Fog of hydrogen peroxide rises through this part from a basin inside a robot to the outlet head above it. For service it is drawn up by hand and pushed back.

Datum: the flat top of the basin's lid; heights in mm.
- Lid: a socket 53 in diameter, 15 deep. A rubber V-ring for a 50 mm shaft seals on the lid.
- Guide: a fixed foot with a 50.3 bore from 102 to 182 up, an O-ring 50 × 2 inside, and a thumb screw that clamps from the side.
- Head: sits on the top end, 525 up, with a spigot 45.4 in diameter and 18 long, bonded in. It adds 42 mm.
- A bump of 13 N at the head's top.
- Condensate must run back down.
- Quantity: 20 a year.

Stock PVC pipe, 50 × 2 mm, meets every interface at once. Its outside fits the seals and the foot's bore, and its 46 mm bore takes the head's spigot with 0.3 mm all round for adhesive. PVC bears peroxide, and the smooth, straight bore lets condensate run back.

The length is 540 mm: 525 up to the head and 15 into the lid's socket. The socket leaves 1.5 mm all round, so the foot alone aligns the mast and the V-ring takes up any offset.

Only the lower end is worked. It is faced, and tapered by 1 mm in radius over 3.5 mm. A square sawn edge would catch the O-ring when the mast is put in from above, and could nick the V-ring. The V-ring's free bore is only 45 mm, too small for the 48 mm end to enter by itself, so it is stretched over the end by hand once this is through the foot.

The bump bends the pipe most where it leaves the foot, 385 mm below the head's top: 13 × 385 = 5 N m. Over a section modulus of 3,480 mm³ that is 1.4 MPa, so the thin wall suffices.

The part in FreeCAD (millimetres):

```python
"""Mast. z = 0 is its lower end, 15 below the top of the basin's lid."""

import FreeCAD as App
import Part
from FreeCAD import Vector

MAST_D = 50
MAST_WALL = 2
MAST_L = 540
MAST_LEAD, MAST_LEAD_L = 1, 3.5  # its lower end tapers to pass the seals


def half_section(*points):
    """Half the section of a round piece, as radius and height."""
    corners = [Vector(r, 0, z) for r, z in points]
    return Part.Face(Part.makePolygon(corners + corners[:1]))


outside, bore = MAST_D / 2, MAST_D / 2 - MAST_WALL
section = half_section((bore, 0), (outside - MAST_LEAD, 0), (outside, MAST_LEAD_L), (outside, MAST_L), (bore, MAST_L))
mast = section.revolve(Vector(0, 0, 0), Vector(0, 0, 1), 360)

result = mast
Part.show(result)
```
